Two circuit boards in a pedestal must come out from below together, on one carrier that also closes the hatch. The hatch, 244 x 73 mm, lies in a steel floor plate that stands only 4 mm above the table; its centre is the datum, x to the left and y to the rear. The plate has M3 threads at x ±127.5, y ±22. The power board, 110 x 70 mm, has M3 holes at x 11, 62 and 113, y ±31; the computer has M2.5 holes at x -116 and -58, y -22.5 and 26.5. Both stand on 12 mm hexagon standoffs. The carrier also ties the supply's minus to the floor plate, so it must conduct. Indoor use, 50 a year.

Everything hangs on the 4 mm under the floor plate. A flat sheet of 3 mm steel S235 screwed against the plate's underside leaves 1 mm to the table. No screw head may stand out, since even an M3 button head is 1.65 mm high; so all 14 holes are countersunk from below.

The sheet is 265 x 79 mm. That overlaps the hatch by 3 mm along its length, and by 10.5 mm at the ends, where the four fixing screws sit. Six M3 and four M2.5 holes take the standoffs.

Laser cutting gives outline and holes in one go, and the part needs no bend; the 14 countersinks are then cut on a drill press. Zinc plating stops rust and still conducts, so the supply's minus needs no extra wire from a brass standoff to the floor plate.

The part in OpenSCAD (millimetres):

```openscad
// Tray. Its underside lies on z = 0, and the hatch's centre at x 0, y -52.

$fn = 96;
eps = 0.01;

POWER_AT = [62, -52];
POWER_BOARD_HOLES = [for (x = [-51, 0, 51], y = [-31, 31]) [x, y]];
COMPUTER_HOLES = [for (x = [-39, 19], y = [-24.5, 24.5]) [x, y]];
COMPUTER_AT = [-77, -50];
// both boards come out from below, on a tray
HATCH = [244, 73];
HATCH_Y = -52;
TRAY_T = 3;
TRAY_RIM = [10.5, 3];
TRAY_PITCH = [255, 44];
TRAY_CORNER_R = 5;
SIDES = [1, -1];  // the two ways from a middle, along x or y

// ISO 10642 screws: clearance and head diameter
M3_CLEARANCE = 3.4;
M3_HEAD = 6.72;
M2_5_CLEARANCE = 2.9;
M2_5_HEAD = 5.6;

function corners(at, pitch) =
    [for (i = SIDES, j = SIDES) at + [i * pitch[0], j * pitch[1]] / 2];

TRAY_HOLES = corners([0, HATCH_Y], TRAY_PITCH);

module rounded_rectangle(size, r) {
    offset(r = r)
        square(size - 2 * [r, r], center = true);
}

// A through hole with a 90 degree countersink, open at z = 0
module countersunk_hole(clearance, head) {
    rotate_extrude()
        polygon([
            [0, -eps],
            [head / 2 + eps, -eps],
            [clearance / 2, (head - clearance) / 2],
            [clearance / 2, TRAY_T + eps],
            [0, TRAY_T + eps]
        ]);
}

module tray() {
    difference() {
        translate([0, HATCH_Y, 0])
            linear_extrude(TRAY_T)
                rounded_rectangle(HATCH + 2 * TRAY_RIM, TRAY_CORNER_R);

        translate(POWER_AT)
            for (p = POWER_BOARD_HOLES)
                translate(p) countersunk_hole(M3_CLEARANCE, M3_HEAD);

        for (p = TRAY_HOLES)
            translate(p) countersunk_hole(M3_CLEARANCE, M3_HEAD);

        translate(COMPUTER_AT)
            for (p = COMPUTER_HOLES)
                translate(p) countersunk_hole(M2_5_CLEARANCE, M2_5_HEAD);
    }
}

tray();
```
